A cleaning robot watches the floor edge beside it with a line laser, which must sit back from the body's side so that it isn't knocked. Design the piece that holds it there and closes the opening around it.

- Side panel: 2.5 mm thick, with an opening 87 mm long and 80 mm high, corners of 12 mm radius. The datum is the opening's front lower corner, before rounding.
- Laser: its centre lies 64 mm back and 43 mm up. It stands upright, with a flange 54 × 16 mm and a nose 45.6 × 9.6 mm that projects 2.5 mm. The flange's face lies 17 mm behind the panel's outer face.
- View: clear to 60 degrees forward and 30 degrees down from square to the side.
- Behind the panel, a frame window leaves room from 20 mm ahead of the datum to 102 mm behind it, and from 14 mm below to 93 mm above.
- Splashes and knocks from trolleys; no fixings may show.
- 2,000 a year.

The laser needs a floor 14.5 mm deep, with a view that opens mostly forward. I make a lopsided dish: the front wall rises at only 18 degrees to the panel, so the view is clear to about 72 degrees forward. The other walls are steeper. All of them lean outward, so the piece leaves a simple two-part mould in PC-ABS, and at 2,000 a year that mould is worth having.

The floor is 2.5 mm thick, the same as the laser's nose is high, so the nose ends flush. Its slot is 10 × 46 mm, 0.2 mm clear all round. The laser's flange is bonded to the back of the floor, all round the slot: that holds the laser and keeps splashes out.

The rim fills the panel's opening with 0.1 mm of gap and lies flush outside. Behind the panel a 1.5 mm flange reaches 5 mm past the opening on every side. It is bonded there, so no screw shows. A knock from outside pushes the flange away from the panel, so that bond alone takes it; the rim only keeps the dish from shifting sideways. The glue must therefore run all round: on its 1,600 mm², 1,000 N makes 0.6 MPa on average, and a structural acrylic holds several on PC-ABS. That average doesn't settle it: the dish pulls at the flange's inner edge, with 3.2 N on each of its 313 mm, and there the glue peels under several times that stress, most of all when the knock lands near one side. So the acrylic must be a toughened one, and glued samples have yet to show that they stand 1,000 N near the dish's edge.

CAD program (CadQuery, mm):

```python
"""Laser recess. x points into the robot, y to its rear and z up; the brief's datum lies at (-187, -42, 252), on the panel's outer face."""

import math
import cadquery as cq

WALL = 2.5
ROOT_R = 1.2
HALF_W = 187
LASER = (-42, 45, 252, 332)


def plane_at(x):
    """The sketch plane (y, z) across x."""
    return cq.Workplane("YZ", origin=(x, 0, 0))


def grown(corners, by):
    """The outline moved outward."""
    u0, u1, v0, v1, r = corners
    return (u0 - by, u1 + by, v0 - by, v1 + by, r + by)


def sketch(plane, corners):
    """A closed rectangle (u0, u1, v0, v1, radius) with rounded corners."""
    u0, u1, v0, v1, r = corners
    m = r * (1 - math.sqrt(0.5))
    return (
        plane.moveTo(u0, v0 + r)
        .threePointArc((u0 + m, v0 + m), (u0 + r, v0))
        .lineTo(u1 - r, v0)
        .threePointArc((u1 - m, v0 + m), (u1, v0 + r))
        .lineTo(u1, v1 - r)
        .threePointArc((u1 - m, v1 - m), (u1 - r, v1))
        .lineTo(u0 + r, v1)
        .threePointArc((u0 + m, v1 - m), (u0, v1 - r))
        .close()
    )


LASER_FLOOR = 172.5


def laser_pocket(inset):
    mouth = sketch(plane_at(-HALF_W - 1), grown((*LASER, 12), inset * 1.1 - 1.5))
    depth = HALF_W + 1 - LASER_FLOOR + inset
    return (
        sketch(mouth.workplane(offset=depth), grown((8, 34, 266, 324, 5), inset * 0.6))
        .loft(ruled=True)
        .faces(">X")
        .edges()
        .fillet(0.8 + inset / 3)
    )


inside = (
    cq.Workplane("XY")
    .box(HALF_W - WALL, 800, 800, centered=(False, True, True))
    .translate((-HALF_W + WALL, 0, 0))
)

recess = sketch(plane_at(-HALF_W), grown((*LASER, 12), -0.1)).extrude(WALL)
recess = recess.union(laser_pocket(WALL).intersect(inside))

# the flange that is bonded behind the panel
flange = sketch(plane_at(-HALF_W + WALL), grown((*LASER, 12), 5)).extrude(1.5)
recess = recess.union(flange)

# the root of the pocket on the flange
root_x = -HALF_W + WALL + 1.5
recess = recess.edges(
    cq.selectors.BoxSelector(
        (root_x - 0.5, LASER[0] - 3, LASER[2] - 3),
        (root_x + 0.5, LASER[1] + 3, LASER[3] + 3),
        boundingbox=True,
    )
).fillet(ROOT_R)

recess = recess.cut(laser_pocket(0))
recess = recess.cut(sketch(plane_at(-190), (17, 27, 272, 318, 2)).extrude(30))

result = recess
```
